A spring-driven music box keeps its tempo by beating the air with this part, on an upright shaft that makes 1,584 turns a tune, or 1,360 to 2,110 rpm. It sits on a 2.95 mm seat above a 4 mm shoulder; with that shoulder as datum, a fixed bracket passes 19 mm above and its upright stands 24.8 mm from the shaft's axis. To stop the music, a 3 mm thick finger rises from below to about 2 mm above the shoulder, 12 to 15 mm from the axis, and must catch the part at speed and then hold it against a push of at most 0.12 N; 60 are made a year.

Drag grows with the square of speed and with distance from the axis, so the blades belong as far out as the bracket's upright allows. The fan reaches 22.3 mm and leaves 2.5 mm.

It is one piece of 0.5 mm brass C260, laser-cut and bent: a flat bar 44 × 5 mm with a blade turned up on each side, diagonally opposite for balance. The blades are 18 mm wide and rise to 16 mm, 3 mm under the bracket. At 1,584 rpm they take an estimated 6 mW.

The bar lies on the shoulder, so the rising finger meets its edge and no separate stop tail is needed. Thin sheet is enough to hold against 0.12 N and keeps the inertia low, so the fan starts and stops quickly. The catch itself is a harder blow: the 3.4 g fan carries about 9 mJ at 1,584 rpm and 16 mJ at 2,110 rpm, so even if finger and fan give by 1 mm, the force averages 9 to 16 N. Whether the bar and its solder stand this is still open: stop a first fan from 2,110 rpm a few hundred times, and look for a twisted bar or a cracked joint before the rest are cut. The 3 mm hole is reamed, and the fan is soldered to the shaft.

The model, in FreeCAD:

```python
"""Fan. Its cross bar is also the stop tail."""

from math import cos, radians, sin

import FreeCAD as App
import Part
from FreeCAD import Vector


def polar(r, angle, centre=(0, 0)):
    return centre[0] + r * cos(radians(angle)), centre[1] + r * sin(radians(angle))


FAN_R = 22
WIDTH = 5
T = 0.5  # sheet thickness
BEND_R = 0.5  # inside radius of the bends
HEIGHT = 16

# Cross bar
fan = Part.makeBox(2 * FAN_R, WIDTH, T, Vector(-FAN_R, -WIDTH / 2, 0))
fan = fan.cut(Part.makeCylinder(3 / 2, T + 2, Vector(0, 0, -1)))

# Blade, bent up by 90 degrees from the edge of the bar
bend = (WIDTH / 2, T + BEND_R)
x = 4
p1 = Vector(x, WIDTH / 2, 0)
p2 = Vector(x, *polar(BEND_R + T, 0, bend))
p3 = Vector(x, WIDTH / 2 + BEND_R + T, HEIGHT)
p4 = Vector(x, WIDTH / 2 + BEND_R, HEIGHT)
p5 = Vector(x, WIDTH / 2 + BEND_R, T + BEND_R)
p6 = Vector(x, WIDTH / 2, T)
profile = Part.Wire([
    Part.Arc(p1, Vector(x, *polar(BEND_R + T, -45, bend)), p2).toShape(),
    Part.LineSegment(p2, p3).toShape(),
    Part.LineSegment(p3, p4).toShape(),
    Part.LineSegment(p4, p5).toShape(),
    Part.Arc(p5, Vector(x, *polar(BEND_R, -45, bend)), p6).toShape(),
    Part.LineSegment(p6, p1).toShape(),
])
blade = Part.Face(profile).extrude(Vector(FAN_R - x, 0, 0))
corners = [
    e for e in blade.Edges
    if all(abs(v.Z - HEIGHT) < 1e-6 for v in e.Vertexes)
    and abs(e.Vertexes[0].X - e.Vertexes[-1].X) < 1e-6
]
blade = blade.makeFillet(2, corners)

result = fan.multiFuse([blade, blade.rotated(Vector(0, 0, 0), Vector(0, 0, 1), 180)])
result = result.removeSplitter()
Part.show(result)
```
